- Holds six round cables, 6 mm each, side by side against a flat steel face. Just above it they bend into an arch of 50 mm radius, which rolls each time a truck lifts.
- Datum: the steel face, midway between two M4 threads that lie 45 mm apart in line across the cables.
- The cables must not slip or chafe, and their jackets must not be crushed.
- Load: the cables' own weight and the small pull of the rolling arch.
- Room: 20 mm out from the face, 60 mm across the cables and 20 mm along them.
- Dry, indoors. 600 a year.

Six cables need 36 mm side by side, so the clamp is a saddle with a recess 36.6 wide. The recess is 5.5 deep, which squeezes each 6 mm cable by 0.5: enough to grip, and the feet on the steel stop the screws from crushing more.

Acetal is smooth against the jackets and needs no coating. The saddle's profile is laser-cut from 12.7 mm sheet, so the sheet's thickness sets the gripping length and no mould is needed. The two 4.5 mm screw holes run across the cut and are drilled through its edge.

The saddle is 55 long and 12 high. That leaves 6.5 mm of roof over the cables and feet 9.2 wide, with about 2 mm of wall between each screw hole and the recess. The recess's inner corners have a 2 mm radius, smaller than the cables' 3 mm, so the outer cables lie flat.

The recess's edges are rounded to a 1 mm radius on both faces of the sheet. Left square, they would press 0.5 mm into jackets that flex beside them each time the arch rolls, and chafe them. The rounding makes the recess 6.5 deep at each face, 0.5 clear of a 6 mm cable, and leaves 10.7 mm of full grip. It is milled after the laser cut, by a corner-rounding cutter with a tip of at most 4 mm diameter, which can follow the recess's 2 mm corners.

CAD program (build123d, mm):

```python
"""Loop clamp. A saddle that stands on y = 0 and squeezes the cables side by side."""

from build123d import *

T13 = 12.7
SIDES = (-1, 1)
CLEAR = {3: 3.4, 4: 4.5, 5: 5.5, 6: 6.6, 8: 9, 10: 11}
ARCH_CABLES = 6
ARCH_CABLE_D = 6
ARCH_PITCH = 6.1
CLAMP_L, CLAMP_T, CLAMP_SCREW_X, CLAMP_SQUEEZE = 55, 12, 22.5, 0.5
WAYS = {"+z": ((1, 0, 0), (0, 0, 1)), "-z": ((1, 0, 0), (0, 0, -1)), "+x": ((0, 1, 0), (1, 0, 0)),
        "-x": ((0, -1, 0), (-1, 0, 0)), "-y": ((1, 0, 0), (0, -1, 0)), "+y": ((-1, 0, 0), (0, 1, 0))}


def at(x=0, y=0, z=0, way="+z", turn=0):
    """A place whose own z points along way, turned about it."""
    return Location(Plane((x, y, z), *WAYS[way])) * Rot(0, 0, turn)


def both_sides(half):
    """A closed outline from its right half."""
    return half + [(-x, *rest) for x, *rest in reversed(half)]


def rounded(corners):
    """A polygon of corners (x, y) or (x, y, radius)."""
    with BuildSketch() as shape:
        with BuildLine():
            Polyline([c[:2] for c in corners], close=True)
        make_face()
        for x, y, *radius in corners:
            if radius and radius[0]:
                fillet(shape.vertices().sort_by_distance((x, y, 0))[0], radius[0])
    face = shape.face()
    return face if face.normal_at().Z > 0 else -face


half, room, deep = CLAMP_L / 2, ARCH_CABLES * ARCH_PITCH / 2, ARCH_CABLE_D - CLAMP_SQUEEZE
with BuildPart() as clamp:
    extrude(rounded(both_sides([(room, deep, 2), (room, 0), (half, 0), (half, CLAMP_T, 1)])), T13 / 2, both=True)
    mouths = [edge for k in (0, -1) for edge in clamp.edges().group_by(Axis.Z)[k] if abs(edge.center().X) < room + 1 and edge.center().Y < deep + 1]
    fillet(mouths, 1)  # the cables' jackets flex against these edges
    with Locations(*[at(s * CLAMP_SCREW_X, CLAMP_T, 0, "+y") for s in SIDES]):
        Hole(CLEAR[4] / 2)

result = clamp.part
```
